Users need to see whether the rail lock of a panel device is open or shut. This piece turns with the lock's shaft, points at one of two marks half a turn apart on the case, and carries the shaft's head. Sizes are from the floor of its seat.

- Seat: a round polycarbonate pocket 8.55 mm wide at the floor and 2.5 mm deep, with a central hole of 3.6 mm for the shaft.
- Shaft: 3.0 mm steel. The underside of its head lies 1 mm above the floor; the head is 5.0 mm across and 1.8 mm high.
- The piece must turn with the shaft, run freely in the seat and not stand above the case.
- Torque is that of a light screwdriver turn.
- The yearly need is 100,000.

It turns against a polycarbonate seat, so acetal is chosen for low friction; it also stretches enough for a press fit. The bore is 2.92 mm on the 3.0 mm shaft, through a web 1 mm thick that fills the space under the head.

The outside is 8.2 mm, which leaves about 0.17 mm each side in the pocket. At 2.4 mm high the rim stays 0.1 mm below the case face, and its outer edge is rounded by 0.4 mm. A 5.4 mm counterbore clears the head. The pointer is a round notch, 1.4 mm wide and 0.8 mm deep, cut into the inner edge of the rim. It needs no second colour and comes straight out of a two-part mould.

The model, in build123d:

```python
"""Lock collar. Z runs forward from the back of the case: the seat's floor is at 53, the case face at 55.5."""

from math import radians, tan
from build123d import *

DRAFT = 0.6
SHOULDER = 55.5
LOCK_SEAT = 53


def outline(plane, points):
    with BuildSketch(plane) as sketch:
        Polygon(*[tuple(p)[:2] for p in points], align=None)
        for a, b, radius in (p for p in points if len(p) == 3):
            fillet(sketch.vertices().sort_by_distance((a, b, 0))[0], radius)
    return sketch.sketch


def boss(x, y, d, z, mode=Mode.ADD, end_d=None):
    """A drafted round from depth z[0] to z[1]."""
    length = abs(z[1] - z[0])
    with Locations(Plane((x, y, z[0]), z_dir=(0, 0, z[1] - z[0]))):
        Cone(d / 2, end_d / 2 if end_d else d / 2 - length * tan(radians(DRAFT)), length, align=None, mode=mode)


def turned(profile):
    revolve(outline(Plane.XZ, profile), Axis.Z)


with BuildPart() as collar:
    turned([(1.46, LOCK_SEAT), (4.1, LOCK_SEAT), (4.1, 55.4, 0.4), (2.7, 55.4), (2.7, 54), (1.46, 54)])
    boss(0, 2.7, 1.4, (SHOULDER, 54.6), Mode.SUBTRACT)  # pointer

result = collar.part
```
